Please design the piece that joins two square toy tubes end to end. We use 400,000 a year.

Datum is its mid-plane. The tubes are 19 mm square outside and 16.0 mm inside with 0.8 mm inside corners, and their ends stand 1 mm to either side of the datum. A child pushes them on and pulls them off by hand, so aim for 10 to 20 N.

Either end, when no tube is on it, must also accept the square head of an axle pin. That head is 5.4 mm long. Its inner plate is 12.7 mm square, and its outer plate is 12.95 mm over the middle of each side. The head's inner face must stop 5.25 mm from the datum.

In a toy's beam the joint bends by 0.7 N m when a child leans on it.

The piece has to be a plug outside and a socket inside at both ends, and must spring for both fits. Acetal suits that: it slides well and recovers after bending.

A flange 2 mm thick and 19 mm square sets the tubes' spacing and sits flush with them. From it a plug 10.5 mm long stands out each way, 15.95 mm at the corners to guide and 16.15 mm over 3 mm lands to grip.

Each plug has a 12.8 mm square bore for the pin's head. It ends in a ledge 6.25 mm below the tip, which is 5.25 mm from the mid-plane. A 2 mm slit through two opposite walls lets the plug close in the tube and open for the pin. The slits at the two ends are turned by 90 degrees.

A bend across the slit is the worst, for there the plug's two halves do not act as one. At 0.7 N m the tube bears on the plug near its tip and near its root, about 8 mm apart, with 700 / 8 = 88 N. One half carries that 10 mm from its root: 880 N mm on a section modulus of 48 mm³, or about 18 MPa. Acetal yields at about 60 MPa, so the plug holds. The mould parts at the flange and pulls straight, with no slides.

CAD program (CadQuery, mm):

```python
"""Coupler."""

from math import radians, tan
import cadquery as cq

WALL = 1.5
DRAFT = 0.6  # long cores and square sides
FREE_DRAFT = 1.0  # faces that fit nothing
LEAD = 0.4  # lead-in of sockets and plugs
SQUARE = 19
CORNER = 1.5
SOCKET, SOCKET_CORNER = SQUARE - 2 * WALL, 0.6
SEAT = 6  # parallel length of sockets and plugs
PLUG_GRIP, PLUG_LAND, PLUG_PLAY = 0.15, 3, 0.05  # a plug is tight in the middle of a wall, which gives, and free at the stiff corners
PLUG, PLUG_BORE, PLUG_SLIT = SOCKET - PLUG_PLAY, 12.8, 2
RECESS_DEPTH = 5.5
BEARING = 6.5
END_PLAY = 0.25
HUB_END = RECESS_DEPTH + BEARING
TUBE_LENGTH = 34
LONG_PLUG = 10.5
FLANGE = 2
LEDGE_OPENING = 10.6
AXLE_HEAD = 11
DISC_WIDTH = 10
DISC_GAP = 1
DISC_BOSS = DISC_WIDTH + DISC_GAP + RECESS_DEPTH  # from the face of a disc that turns on the axle pin to the end of the boss on its back
COUPLER_AT = SQUARE / 2 + TUBE_LENGTH + FLANGE / 2  # the coupler's mid-plane, from the middle of the 19 mm square piece at its tube's other end
EYE_FACE = COUPLER_AT + FLANGE / 2 + LONG_PLUG + 2 * END_PLAY + DISC_BOSS
EYE_PIN = EYE_FACE - HUB_END - END_PLAY - AXLE_HEAD


def square(size, corner):
    return cq.Sketch().rect(size, size).vertices().fillet(corner)


def slope(height, angle=FREE_DRAFT):
    return height * tan(radians(angle))


def tapered_square(size, corner, height):
    return cq.Workplane("XY").placeSketch(square(size, corner)).extrude(height, taper=DRAFT)


def socket(depth, size, corner=SOCKET_CORNER, lead=LEAD):
    """The room of a square socket, from its mouth along z."""
    mouth = cq.Workplane("XY").placeSketch(square(size + 2 * lead, corner + lead)).extrude(lead, taper=45)
    room = cq.Workplane("XY").placeSketch(square(size, corner)).extrude(depth)
    return room.union(mouth)


def plug(length):
    """A solid square plug from its shoulder along z. Its corners guide it in the socket and keep it from rocking; a narrow land on each side grips."""
    land = (SOCKET + PLUG_GRIP) / 2
    part = tapered_square(PLUG, 1, length).faces(">Z").edges().chamfer(LEAD)
    side = [(land, 0), (land, SEAT), (PLUG / 2 - 2 * LEAD, length - LEAD)]
    for plane in ("XZ", "YZ"):
        lands = (
            cq.Workplane(plane)
            .polyline(side + [(-x, z) for x, z in side[::-1]])
            .close()
            .extrude(PLUG_LAND / 2, both=True)
        )
        part = part.union(lands)
    return part


def slit_plug(length, bore_depth):
    """The coupler's hollow, slit plug; its bore takes an axle pin's head."""
    bore = socket(bore_depth, PLUG_BORE).rotate((0, 0, 0), (1, 0, 0), 180).translate((0, 0, length))
    mouth = PLUG_SLIT / 2 + slope(length)
    slit = (
        cq.Workplane("YZ")
        .polyline([(-PLUG_SLIT / 2, 0), (PLUG_SLIT / 2, 0), (mouth, length), (-mouth, length)])
        .close()
        .extrude(SQUARE, both=True)
    )
    return plug(length).cut(bore).cut(slit)


seat = COUPLER_AT + FLANGE / 2 + LONG_PLUG - EYE_PIN
upper_plug = slit_plug(LONG_PLUG, seat).translate((0, 0, FLANGE / 2))
lower_plug = upper_plug.rotate((0, 0, 0), (0, 0, 1), 90).rotate((0, 0, 0), (1, 0, 0), 180)

half = FLANGE / 2 + LONG_PLUG
lower_opening = tapered_square(LEDGE_OPENING + 1, SOCKET_CORNER, half).translate((0, 0, -half))
upper_opening = lower_opening.rotate((0, 0, 0), (1, 0, 0), 180)

result = (
    cq.Workplane("XY")
    .placeSketch(square(SQUARE, CORNER))
    .extrude(FLANGE / 2, both=True)
    .union(upper_plug)
    .union(lower_plug)
    .cut(upper_opening)  # leaves a ledge for an axle pin
    .cut(lower_opening)
)
```
